A lifting platform slides on four fixed posts; this part joins the platform to one of them. Datum: the platform's underside in its lowest position, heights in mm.

- Post: 30 in diameter, with a 38 cap whose underside is at +10.5. The platform rises 60, and the cap must then stop it.
- Lower stop: a buffer ring of 29 × 48, its top at −151.5.
- Platform: steel, 14.5 thick, with a 42 hole round the post. M6 screws come from above through 7 mm holes on a 61 circle, so each unit can settle on its own post.
- Running surfaces: bought dry bushes, 30 × 34 × 20.
- An off-centre rack puts up to 370 N m on each post's guide.
- On one post two inductive switches, which sense all metals at up to 4 mm, look at the flank, at −147.5 and −95.5, their faces 26 from the post's axis.
- Yearly need: 1,200.

Length is what resists tilting, so the sleeve uses all of it, from the platform to the buffer ring at −151.5. One bush sits at its lower end and the other just under the shoulder that meets the cap, with their middles 80 apart. 370 N m then presses each with 4.6 kN, or 7.7 MPa on 30 × 20. A 32 mm waist between their seats stops both when they are pressed in.

The upper part is bored to 40, so the 38 cap can enter as the platform rises. It ends in a shoulder at −49.5, which meets the cap after exactly 60.

That bore leaves a 4 mm wall inside the 48 outside diameter. Bending there is about 65 MPa, well within 6061-T6, so light aluminium will do. The 48 diameter leaves the switches a 2 mm gap.

The flange is 74 × 12, with four M6 threads. The sleeve is turned from bar in two chuckings.

CAD program (OpenSCAD, mm):

```openscad
// Guide sleeve. z = 0 is the flange's seat under the platform.
//
// POST_TOP, PLATFORM_TOP, PLATFORM_Z, SLEEVE_LOW, SLEEVE_STEP and BUSH_Z are over the floor, which lies 211.5 lower;
// low, step, waist_low and waist_top are from z = 0.

$fn = 96;
eps = 0.01;

STROKE = 60;
POST_TOP = 222;
PLATFORM_TOP = 226;
PLATFORM_T = 14.5;
PLATFORM_Z = PLATFORM_TOP - PLATFORM_T;
SLEEVE_D = 48;
SLEEVE_LOW = 60;
SLEEVE_FLANGE = [74, 12];
SLEEVE_PCD = 61;
SLEEVE_RELIEF = 40;
SLEEVE_WAIST = 32;
SLEEVE_STEP = POST_TOP - STROKE;  // meets the cap at the end of the stroke
GUIDE_BUSH = [34, 20];
BUSH_SINK = 1;

BUSH_Z = [SLEEVE_LOW + BUSH_SINK, SLEEVE_STEP - BUSH_SINK - GUIDE_BUSH[1]];  // the bushes' lower ends; each is pressed home against the waist

low = SLEEVE_LOW - PLATFORM_Z;
step = SLEEVE_STEP - PLATFORM_Z;
waist_low = BUSH_Z[0] + GUIDE_BUSH[1] - PLATFORM_Z;
waist_top = BUSH_Z[1] - PLATFORM_Z;

r = SLEEVE_D / 2;
bore = GUIDE_BUSH[0] / 2;
waist = SLEEVE_WAIST / 2;
relief = SLEEVE_RELIEF / 2;
flange = SLEEVE_FLANGE[0] / 2;
thick = SLEEVE_FLANGE[1];

module ring_of(pcd, count, start = 0) {
    for (k = [0 : count - 1])
        rotate(start + 360 * k / count)
            translate([pcd / 2, 0, 0])
                children();
}

module sleeve() {
    difference() {
        rotate_extrude()
            polygon([
                [bore + 0.5, low], [r - 1, low], [r, low + 1], [r, -thick],
                [flange, -thick], [flange, 0], [relief, 0], [relief, step],
                [bore + 0.5, step], [bore, step - 0.5], [bore, waist_top],
                [waist, waist_top], [waist, waist_low], [bore, waist_low],
                [bore, low + 0.5]
            ]);
        ring_of(SLEEVE_PCD, 4, 45)
            translate([0, 0, -thick - eps])
                cylinder(r = 3, h = thick + 2 * eps);
    }
}

sleeve();
```
